- Role: pass a nut's force to a stack of disc springs that sets the friction of an arm's pivot.
- Datum: the top of the spring stack, as compressed.
- Springs: 40 mm outside, 20.4 mm inside. The last one bears on its outer edge. They push with 940 N.
- They lie in a cup of 41 mm bore that ends 9.2 mm above datum. A cover up to 4 mm thick closes it round this part.
- Shaft: 20 mm, threaded M20 x 1.5. The nut is 30 mm across flats and must stay clear of the cover and within reach of a spanner.
- Grease inside, sewage outside; 60 a year.

The last spring touches only at 40 mm diameter, while the nut is 30 mm wide. A plain tube under the nut would miss the spring's edge, so the sleeve has a flange of 40.6 mm, with 0.2 mm of play all round in the cup.

The flange is 4 mm thick. The 940 N act 6 mm outside the 28 mm neck. Spread round the neck, that bends the flange with 64 N mm per mm, or 24 MPa, which 6061-T6 bears easily.

The neck carries the force out through the cover. It ends 14.7 mm above the springs, so the nut sits 1.5 mm clear of a 4 mm cover and its whole force goes into the springs. The 20.1 mm bore slides over the shaft's thread. The sleeve is turned and bored from bar, with the flange faced in soft jaws.

The model, in CadQuery:

```python
"""Thrust sleeve. z runs along the shaft toward the nut; the datum, the top of the compressed springs, lies at z = 70.8."""

import cadquery as cq

LEAD = 0.5  # lead-in chamfer of seats and spigots
PIVOT_D = 20
CUP_FLOOR = 60
CUP_BORE = 41
DISC_SPRINGS = 8
DISC_FITTED = 1.35
THRUST_D = 28
THRUST_T = 4
NUT_X = 85.5


def make_thrust_sleeve():
    r, start = PIVOT_D / 2 + 0.05, CUP_FLOOR + DISC_SPRINGS * DISC_FITTED
    return (
        cq.Workplane("XY", origin=(0, 0, start))
        .circle(CUP_BORE / 2 - 0.2)
        .extrude(THRUST_T)
        .faces(">Z")
        .workplane()
        .circle(THRUST_D / 2)
        .extrude(NUT_X - start - THRUST_T)
        .faces(">Z")
        .edges()
        .chamfer(LEAD)
        .faces(">Z")
        .workplane()
        .hole(2 * r)
        .faces("<Z")
        .edges(cq.selectors.RadiusNthSelector(0))
        .chamfer(0.3)
    )


result = make_thrust_sleeve()
```
